A moulding robot's gripper pulls sprues, 4 to 10 mm thick, out of the mould; this jaw must stop them slipping off the tip under a 100 N pull. With the jaw shut, measure x outwards from the gripper's middle and z up from the pivot.

- It turns on a bush, 5.5 mm across and 10 long, at x = 5, in a slot 12.2 mm wide. It opens 18° and may go 3° past shut, stopping on a roof at z = −5.2 that ends at x = 11.4.
- A piston on an axis at z = −17 pushes the tail outwards with up to 251 N. Its face stands at x = 9.5 open and 15.3 shut.
- The opposite jaw meets it at x = 0 near the pivot. The gripping faces, z = 18 to 42.4, then stay 0.15 mm from the middle.
- A return spring, 8.8 mm across, lies level at z = 8.2 when open and ends 16.8 mm from the middle. It bows as the jaws shut.

Grip reaches 160 N at z = 28.7; a knock at the tip, 150 N sideways. Quantity: 1,000 a year.

Friction can't be trusted with 100 N, so the face has five gullets at 4.3 mm pitch, 2.4 mm deep. Each has a 30° slope and a square edge facing the pull, and that edge hooks the sprue. A dovetail cutter makes them.

I mill the jaw from 7075 bar and hard anodise it, which keeps the swinging mass low and gives the teeth and nose a hard skin. The finger tapers from about 11 mm thick at its foot to 4.5 mm near the tip, as the bending moment falls.

The tail's R4 nose meets the piston near its axis when shut. An anvil at z = 8 to 11 takes the empty closing force and spares the teeth.

The spring's pocket is 9.3 mm across and flares upwards for the bow. Behind its countersunk mouth it leaves side walls of 1.35 mm, where the knock gives about 150 × 30 / 185 = 24 MPa.

The part in CadQuery (millimetres):

```python
"""Sawtooth jaw."""

import cadquery as cq
from math import cos, radians, sin, sqrt, tan

lead_in = 0.3  # on seats, pins and hubs
pivot_x = 5
roof_drop = 5.2
piston_len = 9.5
swing = 18
overtravel = 3  # a jaw may follow an off-centre sprue this far past the middle
jaw_t, jaw_len, tip_x = 12, 42.4, 0.15
heel_x, root_top = 1.15, 12.2
anvil_from, anvil_top = 8, 11  # an anvil on each heel reaches to the middle; the two meet when the jaws shut empty
tail_r, tail_x, tail_z = 46, 19.5, -7.6  # the back's arc, and its outermost point
tail_drop, tail_slant, tail_end_r = 21.2, 20, 0.5  # its end, when open
nose_r, nose_drop, nose_relief = 4, 20, 4  # where the piston pushes: on its axis while a sprue is gripped
knee_z, knee_r = -7.5, 10  # above the piston the tail thickens
throat_x, throat_drop, throat_r = 12, 3, 2.5  # clears the roof's end when open
hub_gap = 0.2  # between the middle and the hub when open
seat_from, seat_to = 6.5, 8  # lies on the roof when open
toe_from, toe_to = 1.8, 3  # lands on the roof at the end of the overtravel
bush_d = 5.5
bush_len = 10
bush_shoulder = 4.9
spring_rise, spring_pocket, spring_lead_in = 8.2, 9.3, 0.4  # the opening spring's pockets, in line when open
sawtooth_seat = 16.8
flare_x, flare_d = 10.3, 9.2  # from here each pocket widens upward by half the swing, for the spring's bow
tooth_count, tooth_first, tooth_pitch, tooth_rake, tooth_land = 5, 19.05, 4.3, 30, 0.2
land_from, undercut_from = 16.7, 15.7
crest_x, crest_from, crest_r = 4.6, 38.7, 2
ledge_z, ledge_from, ledge_to, ledge_r = 17.7, 11.1, 14, 2
ledge_root_r = 1.3  # the cutter's radius in a sharp corner
back_x = tail_x - tail_r + sqrt(tail_r**2 - (root_top - tail_z) ** 2)
tooth_depth = (tooth_pitch - tooth_land) * tan(radians(tooth_rake))


def turned(x, z, angle=swing):
    c, s = cos(radians(angle)), sin(radians(angle))
    return cq.Vector(x * c - z * s, x * s + z * c)


def in_jaw(x, z, angle=swing):
    """A point of the body, from the middle between the pins, in the frame of a jaw that stands open by this angle."""
    return cq.Vector(pivot_x, 0) + turned(x - pivot_x, z, angle)


def crossing(start, way, other_start, other_way):
    """Where two lines in the plane meet."""
    return start + way * ((other_start - start).cross(other_way).z / way.cross(other_way).z)


nose = in_jaw(piston_len + nose_r, -nose_drop)
hub_front = (in_jaw(toe_from, -roof_drop, -overtravel), in_jaw(hub_gap, 0))  # the edge that leads the way into the slot


def round_corners(body, corners):
    """Rounds the upright edge at each corner (x, z, radius) of the body."""
    for x, z, radius in corners:
        body = body.edges("|Y").edges(cq.selectors.NearestToPointSelector((x, 0, z))).fillet(radius)
    return body


def jaw_root():
    flank_start, flank_way = nose + turned(-nose_r, 0, -nose_relief), turned(0, 1, -nose_relief)
    chin_start, chin_way = nose + turned(-nose_r, 0, 2 * swing), turned(0, -1, 2 * swing)
    throat = in_jaw(throat_x, -throat_drop)
    knee = crossing(flank_start, flank_way, cq.Vector(0, knee_z), cq.Vector(1, 0))
    tip = crossing(flank_start, flank_way, chin_start, chin_way)
    root = (
        cq.Workplane("XZ")
        .polyline([
            (heel_x, root_top), (0, anvil_top), (0, anvil_from), *hub_front[::-1], in_jaw(toe_to, -roof_drop, -overtravel),
            in_jaw(seat_from, -roof_drop), in_jaw(seat_to, -roof_drop), throat, knee, tip, tip + chin_way * tail_x,
            (2 * tail_x, root_top),
        ])
        .close()
        .extrude(jaw_t / 2, both=True)
    )
    root = round_corners(root, [(throat.x, throat.y, throat_r), (knee.x, knee.y, knee_r), (tip.x, tip.y, nose_r)])
    back = cq.Workplane("ZX", origin=(tail_x - tail_r, 0, tail_z)).circle(tail_r).extrude(jaw_t, both=True)

    end, slant = in_jaw(piston_len, -tail_drop), turned(1, 0, swing + tail_slant)
    end_plane = cq.Plane(origin=(end.x, 0, end.y), xDir=(slant.x, 0, slant.y), normal=(0, -1, 0))
    below = cq.Workplane(end_plane).center(0, -tail_x / 2).rect(tail_x, tail_x).extrude(jaw_t, both=True)
    root = root.intersect(back).cut(below)
    return root.edges("|Y").sort(lambda e: e.Center().dot(end_plane.yDir))[:2].fillet(tail_end_r)


def sawtooth_arm():
    arm = (
        cq.Workplane("XZ")
        .polyline([
            (heel_x, root_top), (back_x, root_top), (ledge_to, ledge_z), (ledge_from, ledge_z), (crest_x, crest_from),
            (crest_x, jaw_len), (tip_x, jaw_len), (tip_x, land_from), (heel_x, undercut_from),
        ])
        .close()
        .extrude(jaw_t / 2, both=True)
    )
    return round_corners(arm, [(ledge_to, ledge_z, ledge_r), (ledge_from, ledge_z, ledge_root_r), (crest_x, jaw_len, crest_r)])


def pocket_plane(x, angle=swing):
    """Looks out of the spring's pocket from this place on its axis, and leans by the angle."""
    place, way = in_jaw(x, spring_rise), turned(-1, 0, angle)
    return cq.Plane(origin=(place.x, 0, place.y), xDir=(0, 1, 0), normal=(way.x, 0, way.y))


mouth_x = pivot_x - (pivot_x - spring_rise * sin(radians(swing))) / cos(radians(swing))  # where the pocket's axis leaves the heel


def jaw_blank(body, spring_seat):
    """A jaw of that body with its bush seat and spring pocket."""
    bush_face = cq.Workplane("XZ", origin=(pivot_x, -jaw_t / 2, 0))
    jaw = (
        body.copyWorkplane(bush_face)
        .cskHole(bush_d, bush_d + 2 * lead_in, 90, depth=(jaw_t + bush_len) / 2)
        .copyWorkplane(bush_face)
        .hole(bush_shoulder)
    )
    toe, front = hub_front
    for y in (-jaw_t / 2, jaw_t / 2):
        edge = cq.Plane(origin=(toe.x, y, toe.y), xDir=(0, 1, 0), normal=(front.x - toe.x, 0, front.y - toe.y))
        jaw = jaw.cut(cq.Workplane(edge).polygon(4, 2 * lead_in).extrude(jaw_t, both=True))
    for floor, size in ((pocket_plane(spring_seat), spring_pocket), (pocket_plane(flare_x, swing / 2), flare_d)):
        jaw = jaw.cut(cq.Workplane(floor).circle(size / 2).extrude(tail_x))
    apex = pocket_plane(mouth_x + spring_lead_in + spring_pocket / 2)
    mouth = cq.Solid.makeCone(0, spring_pocket, spring_pocket, pnt=apex.origin, dir=apex.zDir)
    return jaw.cut(cq.Workplane(obj=mouth))


jaw = jaw_blank(jaw_root().union(sawtooth_arm()), sawtooth_seat)
for k in range(tooth_count):
    gap = (
        cq.Workplane("XZ", origin=(tip_x, 0, tooth_first + k * tooth_pitch))
        .polyline([(0, 0), (tooth_depth, tooth_pitch - tooth_land), (0, tooth_pitch - tooth_land)])
        .close()
        .extrude(jaw_t, both=True)
    )
    jaw = jaw.cut(gap)

result = jaw
```
